The placing head travels left and right on a bridge, and the bridge itself runs front to back on two rails 608 mm apart. We need the bridge's cross beam.

Datum: the middle of the bridge, on the floors of the saddles' slots. The beam lies in these slots, 40.1 mm wide and 4 mm deep, at x ±304 mm. Four M4 screws on a 26 mm square come down through each saddle's middle. On top lies a guide rail 566 mm long and 15 mm wide, centred, with ten screw holes of 3.5 mm at a pitch of 60 mm. Outside it stand the belt's two end mounts, whose feet reach from 286.5 to 341.6 mm. A cable tray hangs on the rear face, with screws at x 0 and ±240 mm, 4 mm up. The head's plate passes 23 mm in front of the rail's middle.

The head weighs 15 N. If the bridge runs into its end buffers, the head pushes horizontally with about 165 N. Sprung nozzle tips make up 4 mm in height. 300 a year.

A plain flat bar does this job: 682 x 40 x 12 mm of 6061, milled rail side first. At 300 a year it needs no tooling.

It lies flat because the hard pushes are horizontal. At the buffers the head's 165 N bends it across its 40 mm: 165 x 608 / 4 / 2,750 mm³ = 9 N/mm² at the middle tray thread. The front edge still clears the head's plate by 3 mm.

Downward it is softer. The head's weight makes it sag by 15 x 608³ / (48 x 69,000 x 5,760) = 0.18 mm, without counting the rail's help. The nozzle tips give 4 mm, so that is harmless. At 10 mm thick it would sag 1.7 times as much.

The ends reach to ±341 mm and so carry the feet of the belt mounts almost to their outer edges. Eight 4.5 mm holes let the saddles' screws through, which clamp mount, beam and saddle together. The rail's ten M3 threads go right through; three more in the rear edge hold the tray.

The model, in build123d:

```python
"""X beam. The brief's datum, on the floors of the saddles' slots, lies at z = 72."""

from collections import namedtuple
from functools import cache
from build123d import *

BACK = (0, 1, 0)
UP = (0, 0, 1)
DOWN = (0, 0, -1)
CUT = Mode.SUBTRACT
SIDES = (-1, 1)
Row = namedtuple("Row", "kind d length way seats")
PITCH = {2: 0.4, 2.5: 0.45, 3: 0.5, 4: 0.7, 5: 0.8, 6: 1}
CLEARANCE = {2: 2.4, 2.5: 2.9, 3: 3.4, 4: 4.5, 5: 5.5}
COUNTERBORE = {2: 4.3, 3: 6, 4: 8, 5: 10}
SHEET = 1.5
RAIL_PITCH = 60
RAIL_SEAT = 8
BLOCK_HOLES = [(a * 13, b * 13) for a in SIDES for b in SIDES]
Y_RAIL_X = 304
X_BEAM_H0 = 72
X_BEAM_H1 = 84
X_BEAM_X = 341
X_BEAM_W = 40
X_RAIL_L = 566
X_RAIL_HOLES = [13 + RAIL_PITCH * k for k in range(10)]
END_FOOT_H = 90
SADDLE_SCREWS = Row("Cap", 4, 30, UP, [(s * Y_RAIL_X + x, y, END_FOOT_H) for s in SIDES for x, y in BLOCK_HOLES])
X_TRAY_SCREWS = Row("Button", 3, 8, BACK, [(x, X_BEAM_W / 2 + SHEET, 76) for x in (-240, 0, 240)])


def pad(x0, x1, y0, y1, z0, z1, mode=Mode.ADD):
    with Locations(((x0 + x1) / 2, (y0 + y1) / 2, (z0 + z1) / 2)):
        Box(abs(x1 - x0), abs(y1 - y0), abs(z1 - z0), mode=mode)


def at(point, z_way=UP, x_way=None):
    return Plane(origin=point, x_dir=x_way, z_dir=z_way).location


def boss(d, points, way, length, mode=Mode.ADD):
    with Locations(*[at(point, way) for point in points]):
        Cylinder(d / 2, length, align=(Align.CENTER, Align.CENTER, Align.MIN), mode=mode)


def drill(d, points, way, depth):
    boss(d, points, way, depth, CUT)


def clear(row, sunk=False, d=None):
    """Clearance holes for a row of screws, counterbored if sunk."""
    drill(d or CLEARANCE[row.d], row.seats, -Vector(row.way), row.length)
    if sunk:
        drill(COUNTERBORE[row.d], row.seats, row.way, 16)


def tap(row, through=0):
    """Tapped holes for a row of screws: blind, or so much longer that they run right through."""
    drill(row.d, row.seats, -Vector(row.way), row.length + 3 * PITCH[row.d] + through)


def rail_screws(holes):
    return Row("Cap", 3, 16, UP, [(0, y, RAIL_SEAT) for y in holes])


X_RAIL_SCREWS = rail_screws(X_RAIL_HOLES)


@cache
def make_x_beam():
    with BuildPart() as piece:
        pad(-X_BEAM_X, X_BEAM_X, -X_BEAM_W / 2, X_BEAM_W / 2, X_BEAM_H0, X_BEAM_H1)
        clear(SADDLE_SCREWS)
        drill(X_RAIL_SCREWS.d, [(y - X_RAIL_L / 2, 0, X_BEAM_H1) for y in X_RAIL_HOLES], DOWN, X_BEAM_H1 - X_BEAM_H0)
        tap(X_TRAY_SCREWS)
    return piece.part


result = make_x_beam()
```
